- The part of an LC connector that enters the port, latches there and houses the sprung ferrule.
- Datum: nose face on the axis; x back, z up.
- Port: opening 4.69 mm square, gauged frame 4.42 to 4.52. Nose bore Ø3.1, 3.0 deep. Catch at x = 8.6, its lip at z = 3.4, ears 4.3 wide.
- Ferrule carrier: hexagon 2.6 across flats, 1.8 long, with a 45° front cone from Ø1.9. It rests at x = 3.1, slides back 1.0 and must not turn.
- Rear insert: 3.41 mm square at x = 12.1, slightly tapered, from x = 5.9. Two side barbs, 1.5 high, reach y = ±2.06 and pull rearward at x = 9.8.
- Release: a thumb piece waits at z = 7.4 over x = 12.2 to 13.5. A shell's flat top at z = 2.8, from x = 14.4 back, can serve as stop.
- Pull 36 N; indoor air; V-0; 1,200,000 a year.

Frame and latch are one moulding in V-0 nylon, which fills thin walls and bears the latch's strain. The frame is 4.47 mm, so 0.8% swelling in room air still leaves it at 4.51.

The latch is rooted at the nose, so a pull compresses it. Its arm rises at only 10.5° and tapers from 0.7 to 0.55 mm; at 3.3 mm width, 36 N gives 20 MPa before bending. The ears stand 4.3 mm high with an upright rear face, and a narrower lever carries the thumb's push to them.

Inside, a conical seat sets the ferrule's position and a hexagonal channel stops it turning. Windows in the sides take the insert's barbs. A slit 1.0 mm wide, above and below, lets the sides spread over them.

The mould's halves part sideways to free latch and windows, with a core from each end. The gate lies in a 0.2 mm hollow underneath, off the port.

CAD program (CadQuery, mm):

```python
"""Front body."""

import cadquery as cq
from math import cos, radians, tan

FRAME, FRAME_R = 4.47, 0.4
NOSE_BORE, NOSE_DEPTH = 3.1, 3.0  # room for the port's sleeve holder
CATCH_X, TIP_TO_CATCH = 8.6, 10.4
LATCH_W, EARS_W, LEVER_W = 3.3, 4.3, 2.3
FERRULE_OUT = 4.9
TIP_X = CATCH_X - TIP_TO_CATCH
STROKE = 1.0  # of the sprung ferrule
CORE_DRAFT = 0.6
PLAY = 0.1
BODY_L, NOSE_EDGE = 12.1, 0.3
WINDOW_X, WINDOW_L, WINDOW_H, WINDOW_R = 9.2, 1.2, 1.7, 0.15
SLIT_X, SLIT_W = 3.9, 1.0
POCKET, POCKET_R, SEAT_D = 3.45, 0.5, 2.2
GATE_X, GATE_R, GATE_DEPTH = 3.0, 2, 0.2
LATCH_X, HEEL_X, KNEE_X, LATCH_TOP, LATCH_T, WAIST_T, LATCH_ANGLE = 1.0, 2.2, 3.8, 3.25, 0.7, 0.55, 10.5
EAR_X, EAR_FLAT, EAR_T = 6.7, 0.8, 0.9
RAMP_L, CREST_T, LEVER_T, LEVER_END_T, LEVER_END, LEVER_ANGLE = 0.8, 1.5, 1.35, 1.0, 14.2, 23
LIP_X, LIP_T, LIP_TOP, LIP_R = 12.9, 0.7, 7.1, 0.25
ROOT_R, KNEE_R, HEEL_R = 0.4, 5, 0.3
HOLDER_X = TIP_X + FERRULE_OUT
HEX_AF, HEX_L, CONE_D = 2.6, 1.8, 1.9
SPRING_X = HOLDER_X + HEX_L
CAP_X = SPRING_X + STROKE


def across(x):
    """The plane across the axis at x."""
    return cq.Workplane("YZ", origin=(x, 0, 0))


def turned(*points):
    """A round solid from its half section, as (x, diameter)."""
    return cq.Workplane("XY").polyline([(x, d / 2) for x, d in points]).close().revolve(360, (0, 0), (1, 0))


def rounded(points, *corners):
    """A polygon with some corners rounded, each given as (point, radius)."""
    outline = cq.Wire.makePolygon([cq.Vector(*point) for point in points], close=True)
    sketch = cq.Sketch().face(outline)
    for corner, radius in corners:
        sketch = sketch.reset().vertices(cq.selectors.NearestToPointSelector(corner)).fillet(radius)
    return sketch.reset()


def coned_hexagon(flats, length):
    """A hexagon with a 45 degree cone in front."""
    cone = turned((0, 0), (length, 0), (length, CONE_D + 2 * length), (0, CONE_D))
    return across(0).polygon(6, flats / cos(radians(30))).extrude(length).intersect(cone)


def on_latch(x, up=0):
    """A point of the latch, so far above its underside, which is steeper behind the catch."""
    rise = (min(x, CATCH_X) - KNEE_X) * tan(radians(LATCH_ANGLE)) + max(x - CATCH_X, 0) * tan(radians(LEVER_ANGLE))
    return x, LATCH_TOP - LATCH_T + rise + up


def body_room():
    """The inside of the front body, behind its nose bore."""
    # Cone seat and hexagon guide of the ferrule holder
    seat = across(NOSE_DEPTH).circle(SEAT_D / 2).extrude(HEX_L)
    guide = coned_hexagon(HEX_AF + 2 * PLAY, STROKE + HEX_L).translate((HOLDER_X, 0, 0))
    # Pocket for the rear cap, slit above and below so that it spreads over the barbs
    pocket = (
        across(BODY_L)
        .placeSketch(cq.Sketch().rect(POCKET, POCKET).vertices().fillet(POCKET_R).reset())
        .extrude(CAP_X - 2 * PLAY - BODY_L, taper=CORE_DRAFT)
    )
    wide = SLIT_W / 2
    narrow = wide - (BODY_L - SLIT_X) * tan(radians(CORE_DRAFT))
    slit = rounded(
        [(BODY_L, -wide), (BODY_L, wide), (SLIT_X, narrow), (SLIT_X, -narrow)],
        ((SLIT_X, narrow), ROOT_R),
        ((SLIT_X, -narrow), ROOT_R),
    )
    slit = cq.Workplane("XY").placeSketch(slit).extrude(FRAME / 2, both=True)
    return seat.union(guide).union(pocket).union(slit)


top, heel = FRAME / 2, (HEEL_X, LATCH_TOP - LATCH_T)
body = (
    across(0)
    .rect(FRAME, FRAME)
    .extrude(BODY_L)
    .edges("|X")
    .fillet(FRAME_R)
    .faces("<X")
    .edges()
    .chamfer(NOSE_EDGE)
)

# Latch: its root and springy arm
arm = rounded(
    [(LATCH_X, top), (HEEL_X, top), heel, on_latch(KNEE_X), on_latch(EAR_X), on_latch(EAR_X, WAIST_T),
     (KNEE_X, LATCH_TOP), (LATCH_X, LATCH_TOP)],
    ((LATCH_X, LATCH_TOP), ROOT_R),
    ((KNEE_X, LATCH_TOP), KNEE_R),
    (on_latch(KNEE_X), KNEE_R),
    (heel, HEEL_R),
)
body = body.union(cq.Workplane("XZ").placeSketch(arm).extrude(LATCH_W / 2, both=True))

# Its ears: a lead-in, and the upright face that catches in the LC port
ears = (
    cq.Workplane("XZ")
    .polyline([on_latch(EAR_X), on_latch(CATCH_X), on_latch(CATCH_X, EAR_T),
               on_latch(CATCH_X - EAR_FLAT, EAR_T - PLAY), on_latch(EAR_X, WAIST_T)])
    .close()
    .extrude(EARS_W / 2, both=True)
)
body = body.union(ears)

# Its narrow lever: a crest, the lip that the trigger bears on, and an end that stops on the housing
crest = on_latch(EAR_X + RAMP_L, CREST_T)
lever = rounded(
    [on_latch(EAR_X), on_latch(CATCH_X), on_latch(LEVER_END), (LIP_X + LIP_T, LIP_TOP), (LIP_X, LIP_TOP),
     on_latch(LIP_X, LEVER_END_T), on_latch(CATCH_X, LEVER_T), crest, on_latch(EAR_X, WAIST_T)],
    (on_latch(LEVER_END), LIP_R),
    ((LIP_X + LIP_T, LIP_TOP), LIP_R),
    ((LIP_X, LIP_TOP), LIP_R),
    (crest, LIP_R),
)
body = body.union(cq.Workplane("XZ").placeSketch(lever).extrude(LEVER_W / 2, both=True))

# A hollow underneath keeps the gate's scar off the port
hollow = cq.Workplane("XZ").moveTo(GATE_X, GATE_DEPTH - top - GATE_R).circle(GATE_R).extrude(FRAME, both=True)
body = body.cut(hollow)

body = body.cut(across(0).circle(NOSE_BORE / 2).extrude(NOSE_DEPTH))
body = body.cut(body_room())

window = (
    cq.Workplane("XY", origin=(WINDOW_X, 0, 0))
    .box(WINDOW_L, 2 * FRAME, WINDOW_H)
    .edges("|Y")
    .fillet(WINDOW_R)
)
body = body.cut(window)

result = body
```
